An air cylinder swings the robot's beam by pushing on this pin. The fitter sets the swing angle by clamping the pin anywhere along a curved slot, 14 mm wide, in a 12 mm steel plate.

Measure from the plate's front face. The cylinder's rod end is 22 mm thick and lies 3 to 25 mm in front. It holds two 6200 bearings (10 × 30 × 9 mm) side by side, 5 to 23 mm in front, whose inner rings must be held on the pin. Behind the plate there are 20 mm before the column. There a washer, 25 mm wide and 4 mm thick, carries an M10 nut, 8.4 mm high, across the slot.

The cylinder pushes with 982 N, reversing every cycle. At the largest swing angle nearly all of that acts along the slot, and the pin must not creep. 300 a year.

Creep along the slot decides the clamping, and bending decides the journal. I turn the pin from 42CrMo4 and blacken it.

The journal is 10 mm in diameter and 17.5 long, for both bearings. At its root the load has a lever of 9 mm: 982 × 9 / 98 = 90 MPa, low for this steel. A 14 mm shoulder meets the inner ring, and an M5 thread in the front end takes a screw and washer to hold the rings. Each ring may be 0.12 mm narrower than 9 mm, so on a journal 18 mm long the washer would land on the pin's end and leave the pair up to 0.24 mm of play. At 17.5 mm the pin's end stays at least 0.26 mm inside the rings, and the washer clamps them.

A 24 mm collar, 2.5 mm thick, bears on the plate and clears the rod end by 0.5 mm. Behind it a 13.8 mm shank fits the slot and stops 1 mm short of the plate's rear, so that the nut clamps the plate and not the shank. The M10 thread ends 16 mm behind the plate. At 15 kN of preload and 0.12 friction, the collar alone holds 1.8 kN against 982 N.

The model, in OpenSCAD:

```openscad
// Crank pin. Its axis is x, which points to the rear; the plate's front face is at x = 52 (ROOT).

$fn = 96;
eps = 0.01;

PITCH = 0.8;  // M5
ROOT = 52;
CRANK_PROFILE = [
    [0, 29.5], [9, 29.5], [10, 30], [10, 47], [14, 47], [14, 49.5], [24, 49.5], [24, ROOT],
    [13.8, ROOT], [13.8, 62.5], [12.8, 63], [10, 63], [10, 79], [8, 80], [0, 80]
];  // the journal ends inside the rings, so that the washer clamps them
CRANK_RELIEF = [7.8, 63, 66];
CRANK_TAP = 11;


// A list of [diameter, station] as a half section.
module outline(profile) {
    polygon([for (p = profile) [p[0] / 2, p[1]]]);
}

module groove(root, start, end) {
    outline([[root, start], [root + 12, start], [root + 12, end], [root, end]]);
}

// A hole along +z, open at z = 0.
module drill(diameter, depth) {
    translate([0, 0, -eps])
        cylinder(d = diameter, h = depth + eps);
}

// A blind thread, with the core drilled three pitches deeper.
module tap(size, pitch, depth) {
    drill(size, depth);
    drill(size - pitch, depth + 3 * pitch);
}


rotate([0, 90, 0])
    difference() {
        rotate_extrude()
            difference() {
                outline(CRANK_PROFILE);
                groove(CRANK_RELIEF[0], CRANK_RELIEF[1], CRANK_RELIEF[2]);
            }
        translate([0, 0, CRANK_PROFILE[0][1]])
            tap(5, PITCH, CRANK_TAP);
    }
```
